Please design the wheel that turns a toothed belt back at the far end of a linear axis.

The AT5 belt is 25 mm wide and runs with its teeth against the wheel. Its tension is 500 N in each of two parallel runs. At the other end is a pulley of 46.5 mm outside diameter, and each run must stay parallel to the axis within 2 mm. Belt speed reaches 750 mm/s, with frequent reversing.

The wheel turns on a sealed 3201 bearing, 12 x 32 x 15.9 mm, whose inner ring is clamped on a fixed axle. Measured from the mounting plate, the bearing's lower face is at 11.5 mm and the belt's middle at 19.5 mm. Side walls stand 50 mm from the axis. Beyond the wheel a lug crosses the plate, 32 mm from the axle's middle, and the axle's foot, 38 mm across, rises 3 mm from the plate. The bearing must not creep out of the wheel. We build two machines a year with one wheel each.

The two runs pull with 1000 N together, and the bearing should sit right under them so that the wheel doesn't tilt. Its seat begins 7.5 mm from the lower end of a 31 mm long wheel. That puts the bearing's middle at 15.45 mm and the belt's at 15.5 mm.

The tread is smooth and 46.5 mm in diameter, like the pulley. The belt's teeth ride on it, so each run is only 1.2 mm out of parallel. It is 27 mm wide between two 2 mm flanges of 52 mm, which leaves the belt 1 mm on each side.

Because the outer ring turns under a fixed load, it needs a tight seat: 31.98 mm for the 32 mm ring. A shoulder with a 28 mm hole stops it below, and a circlip in a 33.7 mm groove keeps it in above. Turned from 6061-T6 bar, the wheel is light to reverse.

The part in build123d (millimetres):

```python
"""Idler roller. z = 0 is its lower end, 4 mm above the mounting plate."""

from build123d import *

LEAD_IN = 0.5
BELOW = (Align.CENTER, Align.CENTER, Align.MAX)
HERE = Location()


def run(start, size):
    return start, start + size


PULLEY_D = 46.5
PULLEY_RIM = 52
PULLEY_H = 31
PULLEY_FLANGE = 2
IDLER_OD = 32
IDLER_W = 15.9
IDLER_SHOULDER = 7.5
IDLER_SEAT = IDLER_OD - 0.02  # the middle of N7, for a turning outer ring; the circlip keeps it in
CIRCLIP_GROOVE, CIRCLIP_T = 33.7, 1.2  # DIN 472
CIRCLIP_SPAN = run(IDLER_SHOULDER + IDLER_W, CIRCLIP_T + 0.1)


def outline(plane, corners, *windows):
    """A sketch of an outline less its windows. A corner is (u, v), or (u, v, radius)."""
    with BuildSketch(plane) as sketch:
        for points in (corners, *windows):
            Polygon(*[point[:2] for point in points], align=None, mode=Mode.ADD if points is corners else Mode.SUBTRACT)
            for u, v, radius in (point for point in points if len(point) == 3):
                fillet(sketch.vertices().sort_by_distance((u, v, 0))[0], radius)
    return sketch.sketch


def oblong(us, vs, *radius):
    return [(us[0], vs[0], *radius), (us[1], vs[0], *radius), (us[1], vs[1], *radius), (us[0], vs[1], *radius)]


def turned(points, mode=Mode.ADD):
    """Revolves a profile of (diameter, z) about z."""
    revolve(outline(Plane.XZ, [(d / 2, z) for d, z in points]), Axis.Z, mode=mode)


def rod(d, z0, z1, mode=Mode.ADD):
    with Locations((0, 0, (z0 + z1) / 2)):
        Cylinder(d / 2, abs(z1 - z0), mode=mode)


def on(place, seats):
    """The seats, as the piece that stands at place sees them."""
    return Locations(*[place.inverse() * seat for seat in seats])


def bore(place, seats, d, depth=None, lead_in=0):
    """Plain holes into the faces at seats, right through if no depth is given."""
    with on(place, seats):
        if depth:
            Cylinder(d / 2, depth, align=BELOW, mode=Mode.SUBTRACT)
        else:
            Hole(d / 2)
        if lead_in:
            Cone(d / 2, d / 2 + lead_in, lead_in, align=BELOW, mode=Mode.SUBTRACT)


with BuildPart() as piece:
    rod(PULLEY_RIM, 0, PULLEY_H)
    turned(oblong((PULLEY_D, PULLEY_RIM), (PULLEY_FLANGE, PULLEY_H - PULLEY_FLANGE)), Mode.SUBTRACT)
    Hole(IDLER_OD / 2 - 2)
    bore(HERE, [Pos(0, 0, PULLEY_H)], IDLER_SEAT, PULLEY_H - IDLER_SHOULDER, LEAD_IN)
    rod(CIRCLIP_GROOVE, *CIRCLIP_SPAN, Mode.SUBTRACT)

result = piece.part
```
